Right out, the inner tube of a telescopic boom bears upward through two slide pads on top of its tail. Its top wall needs backing from inside.

- Tube: 8 mm wall, 64 mm wide inside, with 4 mm inner corners; weldable steel with a yield of 355 MPa.
- Pads: each 80 mm long and 27 mm wide, centred 14.5 mm either side of the middle, together pressing down with 40 kN.
- Peg holes: two of 12 mm through the top wall on each pad's centre line, 34 and 70 mm ahead of its rear end; the pads' pegs end within the wall.
- Datum: the pads' rear end; the tube's slanted tail is 1.5 mm behind it at the backing's height.
- A cylinder is pushed in from the tail afterwards and passes 10.5 mm below the top wall.
- One per boom, 100 booms a year.

Each pad presses with 20 kN, 17.5 mm from the side wall, which bends the top wall with 350 Nm. On each pad's line two 12 mm peg holes leave 76 of 100 mm of length, where the 8 mm wall alone would see 432 MPa, past its yield. A 10 mm bar beneath it takes two thirds of the moment, because stiffness goes with the cube of thickness: 139 MPa in the bar and 146 MPa in the wall between its holes. Ten is also what the cylinder leaves.

The bar is 100 mm long, so from the tail's edge it covers the 80 mm pads and runs 18.5 mm past them. It is 63.8 mm wide, to slip between the side walls. Both ends are sawn at 25°, which narrows the upper face to 54.5 mm and clears the tube's corners. It is S355 flat bar, welded in; two saw cuts finish it.

CAD program (CadQuery, mm):

```python
"""Tail stiffener. Flat bar, its ends sawn at a slant to clear the tube's corners; x lies across the boom and z is up.
The origin is the bar's middle, 48.5 ahead of the pads' rear end."""

import math
import cadquery as cq


def tan(angle):
    return math.tan(math.radians(angle))


STIFFENER, STIFFENER_BEVEL = (100, 63.8, 10), 25  # welded between the inner boom's side walls, it backs the top wall against the rear pads' 40 kN

long, wide, thick = STIFFENER
bar = (
    cq.Workplane("XZ")
    .polyline([(s * (wide / 2 - z * tan(STIFFENER_BEVEL)), z - thick / 2) for s, z in ((-1, 0), (1, 0), (1, thick), (-1, thick))])
    .close()
    .extrude(long / 2, both=True)
)

result = bar
```
